- Two of these set the end plates of a small pump head apart. Eight tube holders hook and swing on one, and rest on the other when open.
- The plates' inner faces must stand 80.4 mm apart. A rotor between them has only 0.3 mm of end float.
- Each plate is aluminium, 16 mm thick. In its inner face is a seat 6 mm across and 4 mm deep, then a 4.5 mm hole for an M4 × 20 screw from outside.
- The holders' hooks have a bore of 8.2 mm and must turn freely.
- Worst load: 18 N from each holder, all eight pulling the same way, spread along the rod.
- Solvent drips and vapour; no lubrication.
- 400 a year.

The length between the plates decides the rotor's float, so the rod locates on its own shoulders, 80.4 mm apart. It is turned from ground 8 mm stainless bar. The ground surface is already a good pivot for the 8.2 mm hooks and does not rust.

Each end has a spigot 5.96 mm across and 3.5 mm long. It centres in the 6 mm seat but stops 0.5 mm short of the bottom, so the shoulder always bears first. The seat should have only a small chamfer, because the shoulder's ring is narrow.

An M4 thread 10 mm deep takes the screw, which reaches 7.5 mm into the rod.

Eight holders pull with 144 N. As a simply supported beam the rod sees 144 × 80.4/8 = 1,447 N mm, or 29 MPa, and sags 0.03 mm.

CAD program (build123d, mm):

```python
"""Tie rod."""

from math import radians, tan
from build123d import *

CHANNELS = 8
CASSETTE_PITCH = 10
BAY = CHANNELS * CASSETTE_PITCH + 0.4
ROD_D = 8
SPIGOT_D = 5.96
SPIGOT_L = 3.5
ROD_TAP = 10
UP = (0, 0, 1)
DOWN = (0, 0, -1)
RIGHT = (1, 0, 0)
BACK = (0, 1, 0)


def turned(profile):
    """A solid of revolution about Z through (diameter, z)."""
    with BuildPart() as part:
        with BuildSketch(Plane.XZ):
            Polygon(*[(d / 2, z) for d, z in profile], align=None)
        revolve(axis=Axis.Z)
    return part.part


def at(point, z=UP, x=None):
    """A place whose own Z points along z."""
    return Plane(point, x_dir=x or (BACK if z[0] else RIGHT), z_dir=z).location


def blind_tap(thread, core, depth):
    """A tapped hole down from z = 0, drilled four pitches deeper."""
    floor = depth + 4 * (thread - core)
    return turned([(0, 0), (thread, 0), (thread, -depth), (core, -depth), (core, -floor), (0, -floor - core / 2 / tan(radians(59)))])


ROD_END = BAY / 2 + SPIGOT_L
ROD_HALF = [(SPIGOT_D - 0.6, ROD_END), (SPIGOT_D, ROD_END - 0.3), (SPIGOT_D, BAY / 2), (ROD_D, BAY / 2)]

with BuildPart() as rod:
    add(turned([(0, ROD_END), *ROD_HALF, *[(d, -z) for d, z in ROD_HALF[::-1]], (0, -ROD_END)]))
    with Locations(at((0, 0, ROD_END)), at((0, 0, -ROD_END), DOWN)):
        add(blind_tap(4, 3.3, ROD_TAP), mode=Mode.SUBTRACT)

result = rod.part
```
